A flame sensor on a rover's side boom has to tilt from 20° down to 90° up. Design the arm between servo and sensor. One piece.

Datum: the servo's axis at the outer face of its horn; x outward, y down, z away from the servo. The horn has two arms along y, 19 mm long, 7.5 mm wide and 2.5 mm thick, with corners rounded to a radius of 3 mm and M2 threads at y = ±7. The servo's cover ends at z = -3.5, so keep above z = -3.

The sensor board is 13 mm wide and 44 mm long, weighs 4 g and has two 2.4 mm holes 16 mm apart on its long axis. Its middle belongs at (26, -3), its back at z = 5, and its long axis 26° from upright with the lower end outward. The servo gives 60 N mm. Dry air, no knocks expected.

The load is tiny: 4 g at 26 mm is 1 N mm, against 60 N mm from the servo. Shape and fit decide, not strength, and a single piece with a pocket and a slanted seat is quickest in sintered nylon, used as it comes from the powder.

A round hub, 26 mm across, sits on the horn. Its rim reaches 2 mm down round the horn's arms, in a pocket of 7.8 x 19.3 mm. The pocket carries the torque, so the two M2 screws only hold the arm on. At z = -2 the rim still clears the servo's cover by 1.5 mm.

From the hub a bar 9 mm wide and 5 mm thick runs out to the sensor's middle. There it meets a cross-pad, 9 x 24 mm, turned by the required 26°. The pad has two 1.7 mm pilots, 16 mm apart, for small tapping screws into the nylon.

The part in CadQuery (millimetres):

```python
"""Probe arm."""

import math

import cadquery as cq

PILOT_22 = 1.7
CLEAR_22 = 2.4
HORN_LONG = 19
HORN_W = 7.5
HORN_SCREW_AT = 7
HEAD_FLOOR = 3.5
HEAD_HIGH = 21
ARM_HUB_D, ARM_T = 26, 5
PROBE_AT = (-26, 3)
PROBE_LEAN = 26
PROBE_SCREW_AT = 8
SIDES = (1, -1)


def level(z):
    return cq.Workplane("XY", origin=(0, 0, z))


def pad(plane, w, h, amount, r):
    """A rectangle with corner radius r, extruded from the plane."""
    return plane.rect(w, h).extrude(amount).edges("|Z").fillet(r)


def bore(plane, centres, d, amount):
    """Circles, extruded from the plane."""
    return plane.pushPoints(centres).circle(d / 2).extrude(amount)


HORN_SCREWS = [(0, s * HORN_SCREW_AT) for s in SIDES]


def horn_seat(body, deep):
    """In a piece that lies on the horn at z = 0: a pocket that keys it, and its sunk screws."""
    return (
        body.cut(pad(level(0), HORN_W + 0.3, HORN_LONG + 0.3, -deep, 3))
        .cut(bore(level(0), HORN_SCREWS, CLEAR_22, HEAD_FLOOR))
        .cut(bore(level(HEAD_FLOOR), HORN_SCREWS, 4.6, HEAD_HIGH))
    )


PROBE_HOLES = [(0, s * PROBE_SCREW_AT) for s in SIDES]

seat = cq.Workplane("XY", origin=(-PROBE_AT[0], -PROBE_AT[1], ARM_T)).transformed(
    rotate=(0, 0, -PROBE_LEAN)
)

hub = level(-2).circle(ARM_HUB_D / 2).extrude(ARM_T + 2).faces(">Z").edges().chamfer(1)
beam = (
    level(0)
    .center(-PROBE_AT[0] / 2, -PROBE_AT[1] / 2)
    .slot2D(
        math.hypot(*PROBE_AT) + 9,
        9,
        math.degrees(math.atan2(-PROBE_AT[1], -PROBE_AT[0])),
    )
    .extrude(ARM_T)
)

arm = hub.union(beam).union(pad(seat, 9, 2 * PROBE_SCREW_AT + 8, -ARM_T, 3))
arm = horn_seat(arm, 2)
arm = arm.cut(bore(seat, PROBE_HOLES, PILOT_22, -ARM_T))

result = arm
```
